Finished sachets drop from a cutter into a collecting box at the front of a cabinet. The box needs a cover that keeps a reaching hand from the machinery above, yet lets the sachets in.

Datum: outer face of the box's left wall, back of the front panel.
- Box: 215 mm wide and 328 mm deep over its walls, open at the top, in 1.5 mm sheet steel
- A chute enters over the left edge, from y 228.5 to 298.5
- Sachets fall through a slot higher up that reaches to x 80.5, y 230.5 to 294.5
- A printer's M4 screw, at x 60, y 145, is tightened from inside the box with a key; its shelf is 42 mm above the cover
- The cutter and the rollers that feed it stop whenever the box is opened
- 300 a year

One flat blank of DC01, 1.5 mm like the walls it is welded to, is enough. It measures 215 x 328 mm, so its edges finish flush with the outside of the box and leave a plain corner to weld. It needs only laser cutting, with no bends.

The opening is a notch from the left edge, because the chute crosses that edge. It is 72 mm wide, about 1 mm clear of the chute on each side. It runs in to x 132.5, which is 52 mm past the drop slot, so a sachet that leans as it falls still goes in. Its inner corners have a 5 mm radius.

A 10 mm hole under the printer's screw passes the key. The rest stays closed. The cutter's interlock covers the notch, which can't be closed.

CAD program (CadQuery, mm):

```python
"""Outlet roof: the box's cover, open over the chute. The cutter and the rollers that feed it stand still while the box is open.
x runs from the cabinet's left side and y from its front face, so the brief's datum lies at x = 127.5, y = 1.5; z = 0 is the cover's underside."""

import cadquery as cq

SHEET = 1.5
GAP = 3
HATCH_X = (53, 242)
OUTLET_X = (129, 341)
ROOF_GAP = 260
CHUTE_Y = (230, 300)
BIN_DEPTH = 300
BUMPER_L = 25
BIN_BACK = GAP + BIN_DEPTH
OUTLET_DEPTH = BIN_BACK + BUMPER_L

HATCH_MID = sum(HATCH_X) / 2
PRINTER_AT = (HATCH_MID, 86.5)
PRINTER_SCREWS = [(-40, -36), (40, 60)]

x, (y0, y1) = ROOF_GAP, CHUTE_Y
roof = (
    cq.Workplane("XY")
    .box(OUTLET_X[1] - OUTLET_X[0] + 2 * SHEET, OUTLET_DEPTH, SHEET, centered=False)
    .translate((OUTLET_X[0] - SHEET, SHEET, 0))
)
chute = (
    cq.Workplane("XY")
    .box(x, y1 - y0 + 2, SHEET, centered=False)
    .edges("|Z")
    .fillet(5)
    .translate((0, y0 - 1, 0))
)
# way in for the key
key = (
    cq.Workplane("XY")
    .center(*PRINTER_AT)
    .pushPoints(PRINTER_SCREWS[1:])
    .circle(10 / 2)
    .extrude(SHEET)
)

result = roof.cut(chute).cut(key)
```
